This is the left side of an indoor breaker bay, 565 mm high and 255 mm deep, built onto a gas tank. It ties tank, rails, roof and terminal panel together and carries no operating load. Positions are up/back from the lower front corner, in mm.

- M6 screws through the tank's flange, over 9 mm spacers: 65/204, 403/204
- 4 mm rivets: roof 424.5/120 and 424.5/200; terminal panel 440/87 and 550/87; socket bracket 25/151 and 25/169; tie saddles 403/85 and 403/165
- 3 mm rivets, through the rails' tabs and a 23 mm wide strip along the front edge: 72.25, 404.5 and 428 up, each at 8 and 17 back
- Grommets: 25 mm at 116.5/66; blind 32 mm at 153/230 and 368/230

The roof's flange ends 432.5 mm up. Above it only the terminal panel needs a wall, and its flange ends 95 mm back. Yearly need: 2,000.

Tank, rails, roof and panel bring their own flanges or tabs, and these stiffen the wall along the tank, the roof, the panel and the front edge. The wall itself can therefore stay a flat blank of 2 mm sheet, with no bends. All its holes come from the same laser cut, so the parts it joins line up without drilling at assembly.

The outline follows what has to be held. It is 255 mm deep up to the top of the roof's flange, then steps back to 95 mm, where the terminal panel's flange ends. The step leaves out 160 × 132.5 × 2 mm of steel, about 0.33 kg. Its two corners are rounded to 5 mm.

Holes are 6.6 mm for the M6 screws, 4.2 mm for the 4 mm rivets and 3.2 mm for the 3 mm ones. Galvanised DX51D needs no further coating indoors.

The model, in FreeCAD:

```python
"""Left wall. x runs up and y, the "height" in the comments, toward the front; the brief's lower front corner lies at x = -165, y = 80."""

import FreeCAD as App
import Part
from FreeCAD import Vector

FLOOR = -165  # lower edge of the bay
BAY_TOP = 400
BAY_FRONT, BAY_BACK = 80, -175
WALL = 2
TANK = -136
WALL_BOLTS = [(238, TANK + 12), (-100, TANK + 12)]  # up, height
WALL_PORTS, WALL_PORT_D = [(-12, -150), (203, -150)], 32
WALL_GROMMET, GROMMET_HOLE = (-48.5, 14), 25
TOP_RAIL, BOTTOM_RAIL, SILL = (231.5, 247.5, 22), (-104.5, -81, 40), (251, 275, 22)  # lower edge, upper edge, depth
RIVET_HOLE = 4.2
RAIL_RIVET_HOLE = 3.2
RAIL_RIVETS = (72, 63)  # heights
ROOF = TOP_RAIL[1]
ROOF_RIVETS = [(ROOF + 12, -120), (ROOF + 12, -40)]
PANEL = 5  # height of the terminal panel's face
PANEL_RIVETS = [(275, PANEL - 12), (385, PANEL - 12)]
FLANGE = 20
LEFT_SADDLES = [(238, -85), (238, -5)]
SOCKET_NOSE = 16
LOOM_SOCKET = (-212, -80)  # right, height; in the roof
SOCKET_FIXINGS = [(-9, 9), (9, 9)]
SOCKETS_UP = FLOOR + SOCKET_NOSE
LOOM_RIVETS = [(SOCKETS_UP + behind, LOOM_SOCKET[1] + aside) for aside, behind in SOCKET_FIXINGS]


def outline(*points):
    """Closed polygon face in XY."""
    corners = [Vector(x, y, 0) for x, y in points]
    return Part.Face(Part.makePolygon(corners + corners[:1]))


def holes(d, *places):
    return [Part.makeCylinder(d / 2, WALL + 2, Vector(x, y, -1)) for x, y in places]


def rail_rivets():
    return [((low + high) / 2, h) for low, high, _ in (TOP_RAIL, BOTTOM_RAIL, SILL) for h in RAIL_RIVETS]


ports = [(GROMMET_HOLE, WALL_GROMMET), *[(WALL_PORT_D, p) for p in WALL_PORTS], *[(RIVET_HOLE, p) for p in LOOM_RIVETS + LEFT_SADDLES]]

wall = outline((FLOOR, BAY_BACK), (ROOF + FLANGE, BAY_BACK), (ROOF + FLANGE, PANEL - FLANGE), (BAY_TOP, PANEL - FLANGE), (BAY_TOP, BAY_FRONT), (FLOOR, BAY_FRONT)).extrude(Vector(0, 0, WALL))
rounded = [Vector(x, PANEL - FLANGE, WALL / 2) for x in (ROOF + FLANGE, BAY_TOP)]
wall = wall.makeFillet(5, [e for e in wall.Edges if any(e.CenterOfMass.isEqual(p, 1e-4) for p in rounded)])

cutters = holes(6.6, *WALL_BOLTS)
cutters += holes(RIVET_HOLE, *ROOF_RIVETS, *PANEL_RIVETS)
cutters += holes(RAIL_RIVET_HOLE, *rail_rivets())
for d, place in ports:
    cutters += holes(d, place)

result = wall.cut(cutters)
Part.show(result)
```
